Between the hull of a tracked robot and each belt stands a frame that carries the road wheels, ballast and a slide bar for the belt's upper run. Heights are from the ground, lengths from the track's middle, depths outboard from the hull's mounting faces.

- Hull: four M8 screws at ±122, heights 92 and 156.
- Road wheels: three pins with 11.8 mm spigots at 0 and ±183.5, height 46, each flanged on the outboard side.
- Ballast: M8 studs at ±63.75 and ±119.75, height 52.
- Slide bar: underside at height 188, 300 long, centred 27 deep, with M4 screws at 0 and ±120.

The belt's inner edge runs 15 deep. One wheel may carry 250 N, 52 deep. Expect grit and brackish water. Four frames a year.

Everything but the slide bar sits on one upright plane, and the bar needs a level seat near the top. One 5 mm sheet of 5052 with a single bend gives both, with no bracket to weld.

The plate is 410 long, so the outer pin holes at ±183.5 keep 15 mm of metal beyond their edges. It starts 26 above the ground. The shelf is 300 long like the bar, and reaches 45 deep, past the bar's outer edge at 37.

Mounting holes are 9 mm for M8. Pin holes are 12 mm, so spigots place the wheels, and the flanges take the tilting load of 250 N × 52 mm. Stud and bar holes are tapped in the sheet; M8 gets four turns in 5 mm.

A window of 170 × 78 between the mounts saves 0.17 kg. Edges are broken on both faces, and the frame is painted.

The model, in CadQuery:

```python
"""Track frame. X points up, Y along the track, Z outboard."""

import math
import cadquery as cq

SIDES = (1, -1)  # the two ways along the track
CLEAR = {3: 3.4, 4: 4.5, 5: 5.5, 6: 6.6, 8: 9}  # ISO 273 clearance holes
HULL_W = 270
HULL_X = HULL_W / 2
FRAME_BOSS = (20, 25, 8, 20)
AXLE_Z, WHEELBASE = 125, 543
BELT_PITCH = 20
WHEEL_TEETH = 25
TOOTH_H = 5
CORD_LINE = 1.43
BELT_T = 5
CLEAT_H = 6
PITCH_R = WHEEL_TEETH * BELT_PITCH / (2 * math.pi)
RIM_R = PITCH_R - CORD_LINE
PIN_SPIGOT = 12
ROAD_R = 35
ROAD_Y0 = 88
ROAD_Z = CLEAT_H + BELT_T + ROAD_R
TRACK_Y = WHEELBASE / 2
ROAD_Y = (ROAD_Y0, TRACK_Y, WHEELBASE - ROAD_Y0)
FRAME_X, FRAME_T, FRAME_BEND, FRAME_Z0, FRAME_L, SHELF_L, SHELF_X = HULL_X + FRAME_BOSS[1], 5, 8, 26, 410, 300, 205
FRAME_WINDOW = (170, 78, 116)  # length, height, and how high its middle lies above the ground
MOUNTS = [(TRACK_Y + k * 122, z) for z in (92, 156) for k in (-1, 1)]
RUNNER_T = 10
RUNNER_X = 187
RUNNER_Y = (-120, 0, 120)
SHELF_Z = AXLE_Z + RIM_R - TOOTH_H - RUNNER_T
DEAD_Z = 52
DEAD_STUD = 28
DEAD_STACKS = {(ROAD_Y[0] + ROAD_Y[1]) / 2: 1, (ROAD_Y[1] + ROAD_Y[2]) / 2: 3}  # distance aft from the axle of the idler at the belt's front end, ballast plates there: the robot swims level, and rises by itself; four more on each stack set it on the bottom

PIN_HOLES = [(ROAD_Z, y - TRACK_Y) for y in ROAD_Y]
STUD_HOLES = [(DEAD_Z, y + k * DEAD_STUD - TRACK_Y) for y in DEAD_STACKS for k in SIDES]

shoulder = SHELF_Z - FRAME_T - FRAME_BEND - 12
bend = FRAME_T + FRAME_BEND
half = [(FRAME_Z0, FRAME_L / 2 - 10), (FRAME_Z0 + 10, FRAME_L / 2), (ROAD_Z + 18, FRAME_L / 2), (shoulder, SHELF_L / 2), (SHELF_Z + 1, SHELF_L / 2)]

outline = (
    cq.Workplane("XY")
    .polyline([(u, -v) for u, v in half] + half[::-1])
    .close()
    .extrude(SHELF_X)
)
window = (
    cq.Workplane("XY")
    .center(FRAME_WINDOW[2], 0)
    .rect(FRAME_WINDOW[1], FRAME_WINDOW[0])
    .extrude(FRAME_T)
    .edges("|Z")
    .fillet(20)
)

frame = (
    cq.Workplane("XZ")
    .moveTo(FRAME_Z0, 0)
    .lineTo(SHELF_Z - bend, 0)
    .tangentArcPoint((SHELF_Z, bend), relative=False)
    .lineTo(SHELF_Z, SHELF_X - FRAME_X)
    .lineTo(SHELF_Z - FRAME_T, SHELF_X - FRAME_X)
    .lineTo(SHELF_Z - FRAME_T, bend)
    .tangentArcPoint((SHELF_Z - bend, FRAME_T), relative=False)
    .lineTo(FRAME_Z0, FRAME_T)
    .close()
    .extrude(FRAME_L / 2, both=True)
    .intersect(outline)
    .cut(window)
)

face = cq.Workplane("XY", origin=(0, 0, FRAME_T))
shelf = cq.Workplane("YZ", origin=(SHELF_Z, 0, 0))
frame = frame.copyWorkplane(face).pushPoints([(z, y - TRACK_Y) for y, z in MOUNTS]).hole(CLEAR[8], FRAME_T)
frame = frame.copyWorkplane(face).pushPoints(PIN_HOLES).hole(PIN_SPIGOT, FRAME_T)
frame = frame.copyWorkplane(face).pushPoints(STUD_HOLES).hole(8, FRAME_T)
frame = frame.copyWorkplane(shelf).pushPoints([(y, RUNNER_X - FRAME_X) for y in RUNNER_Y]).hole(4, FRAME_T)

result = frame
```
